In a small gripper, an air piston pushes this wedge between two rollers to close the jaws. The datum is the piston's front face at rest, with x forward.

- Rollers: 12 mm across, 4 mm wide. At rest their centres are at x = 22.75 mm, 6.91 mm either side of the axis. With the jaws shut they are at x = 23.17 mm and 12.03 mm. The wedge must touch both at rest.
- The piston can travel 17.9 mm at most.
- Thrust is 121 N at 6 bar, and the wedge must press each roller with at least 200 N before friction. At 8 bar the thrust is 161 N.
- A knock may press one roller on the resting wedge with 255 N.
- The acetal piston offers a socket 9 mm across and 7.5 mm deep, with a 0.6 mm chamfer at its mouth, then 7 mm down to 17 mm.
- The bore ahead is 14 mm across.

We need 1,000 a year, for 10 million strokes each.

Travel and force leave a narrow window for the angle. Under 16.3 degrees the stroke exceeds 17.9 mm; over 17.6 degrees a roller gets less than 200 N. A half angle of 17 degrees gives 121 / (2 sin 17°) = 207 N and a stroke of 5.12 / tan 17° + 0.42 = 17.2 mm.

Rollers bear on the flank at little more than a point, so the material is 100Cr6, turned soft, hardened, then ground on flank and stem. The base is 13 mm across: contact ends at 12.6 mm, and the bore is 14 mm. The blunt tip is 1.4 mm wide, to stay in the 1.8 mm gap between the rollers at rest.

The stem is 9.04 mm across, a light press in the socket; the rollers always push the cone onto its shoulder. A 6.97 mm pilot continues to 16.5 mm deep and spreads a knock over the acetal. In that knock the slim end bends at about 110 MPa, which hardened steel bears easily.

The part in OpenSCAD (millimetres):

```openscad
// Cone, drawn along z: z = 0 is the piston's front face, and +z is the brief's x.
//
// The functions below count x in the gripper's body, from a point 11.5 mm ahead of that face at rest.

$fn = 96;

SHANK_L = 38;
PIVOT_X = 29.5;  // the far jaw's pivot in the body
PIVOT_Y = 8;
LEAD_IN = 0.3;
PLUG_L = 7.5;
PISTON_L = 19;
CONE_D = 13;
CONE_ANGLE = 17;  // the angle is the half angle: a wedge of 3.3 to 1
CONE_TIP_D = 1.4;
STEM_D = 9.04;  // ground, and pressed lightly into the piston so that the piston hardly swells; the rollers hold it on its shoulder
STEM_L = 7;
STEM_CHAMFER = 0.4;
STEM_ROOT_R = 0.5;
PILOT_D = 6.97;
PILOT_END = 16.5;  // reaches deep into the piston, so the acetal bears a knock on one open jaw
JAW_BACK = 6.5;
JAW_OPEN = 13.5;  // grip face against the cone's axis, vented
TAIL_L = 18;  // the roller's axle lies this far behind the jaw's pivot
EAR_R = 3.3;  // and this far inside the jaw's back
ROLLER_D = 12;

function turned(p, angle) =
    [p.x * cos(angle) - p.y * sin(angle), p.x * sin(angle) + p.y * cos(angle)];

// Where a point of the far jaw lies in the body, with its grip face at that angle.
function on_jaw(p, angle = JAW_OPEN) = [PIVOT_X, PIVOT_Y] + turned(p, angle);

// Where the cone's apex is when it touches the rollers.
function apex_x(angle) =
    let (p = on_jaw(AXLE, angle))
    p.x + (p.y - ROLLER_D / 2 / cos(CONE_ANGLE)) / tan(CONE_ANGLE);

AXLE = [-TAIL_L, JAW_BACK - EAR_R];
PISTON_X = PLUG_L - SHANK_L;
CONE_X = PISTON_X + PISTON_L;
CONE_APEX = apex_x(JAW_OPEN) - CONE_X;
CONE_L = CONE_APEX - CONE_TIP_D / 2 / tan(CONE_ANGLE);
CONE_BASE_L = CONE_APEX - CONE_D / 2 / tan(CONE_ANGLE);

// The fillet between a cylinder of radius r and the shoulder above it at z.
function root(r, z) = [
    for (i = [0:24])
        let (a = 180 - i * 90 / 24)
        [r + STEM_ROOT_R * (1 + cos(a)), z - STEM_ROOT_R * (1 - sin(a))]
];

module section() {
    polygon(concat(
        [[0, -PILOT_END], [PILOT_D / 2 - STEM_CHAMFER, -PILOT_END], [PILOT_D / 2, STEM_CHAMFER - PILOT_END]],
        root(PILOT_D / 2, -STEM_L),
        [[STEM_D / 2 - STEM_CHAMFER, -STEM_L], [STEM_D / 2, STEM_CHAMFER - STEM_L]],
        root(STEM_D / 2, 0),
        [[CONE_D / 2 - LEAD_IN, 0], [CONE_D / 2, LEAD_IN], [CONE_D / 2, CONE_BASE_L],
         [CONE_TIP_D / 2, CONE_L], [0, CONE_L]]
    ));
}

module cone() {
    rotate_extrude() section();
}

cone();
```
